An underwater camera's acrylic window scratches easily on a boat's deck. Design a cover that a crew member pulls off just before launch.

- The camera is a painted round tube, 82.55 mm across, with a flat front. The window lies 10 mm behind that front.
- The first 100 mm of the tube is plain. With the camera 35° down, as it stands on deck, the lamp's glass dome is 12 mm off one side of it. The dome is 32 mm across, and its middle lies 47 mm behind the front.
- It must stay on against a pull of about 15 N, in any position, and come off by hand in a wet glove.
- It must not scratch the paint, nor be held on by trapped air.
- Sun, salt water, and drops onto a steel deck.
- 12 a year.

I turn this cup from black polyethylene rod. The plastic is tough, is softer than paint, and takes up no water. At a dozen a year no mould would pay.

The bore is 82.95 mm, 0.4 over the camera, so the cup slides freely and doesn't do the gripping itself. A ring of 3 mm sponge-rubber cord does that. It lies in a groove 87 mm across and 4 mm wide, 30 mm in from the floor. The gap there is 2.2 mm, so the cord is squeezed by about a quarter. I expect a hold of about 20 N, to be tried on the first one.

The cup covers 42 mm of the tube, so it can't tilt off. The outside is 92 mm, which leaves 4.5 mm of wall, and 2.5 mm over the groove. The floor is 4 mm thick. The cup clears the lamp's dome by 7 mm. That is too little for a gloved finger, so the hand takes the cup by its front 30 mm.

A 4 mm vent through the middle of the floor lets air in and out. It opens into the hollow in front of the window, where nothing covers it. A 2 mm vent in the side, 3 mm from the floor, would be covered by the tube when the cup is home, and where the cup leaned on the tube there, suction would hold it on. The front edge is rounded to 4 mm, and the mouth is chamfered to find the tube.

The part in OpenSCAD (millimetres):

```openscad
// Lens cap.
// A ring of sponge rubber keeps it on the camera with about 20 N. The vent lets it slide,
// and opens in front of the window, where the tube can't cover it.

$fn = 192;
eps = 0.01;

camera_d = 82.55;
cap_d = 92;
cap_length = 46;
cap_floor = 4;

cap_ring_z = 30;
cap_groove = [87, 4];  // diameter, length
cap_vent_d = 4;

bore = camera_d + 0.4;
cap_fillet = 4;
cap_chamfer = 1;

// Half the section of the cap, with the axis at x = 0.
module section() {
    top = cap_length - cap_floor;
    polygon(concat(
        [[0, -cap_floor]],
        [for (a = [-90 : 5 : 0])
            [cap_d / 2 - cap_fillet + cap_fillet * cos(a),
             -cap_floor + cap_fillet + cap_fillet * sin(a)]],
        [
            [cap_d / 2, top - cap_chamfer],
            [cap_d / 2 - cap_chamfer, top],
            [bore / 2 + cap_chamfer, top],
            [bore / 2, top - cap_chamfer],
            [bore / 2, cap_ring_z + cap_groove[1]],
            [cap_groove[0] / 2, cap_ring_z + cap_groove[1]],
            [cap_groove[0] / 2, cap_ring_z],
            [bore / 2, cap_ring_z],
            [bore / 2, 0],
            [0, 0]
        ]
    ));
}

module lens_cap() {
    difference() {
        rotate_extrude() section();

        // through the middle of the floor
        translate([0, 0, -cap_floor - eps])
            cylinder(d = cap_vent_d, h = cap_floor + 2 * eps);
    }
}

lens_cap();
```
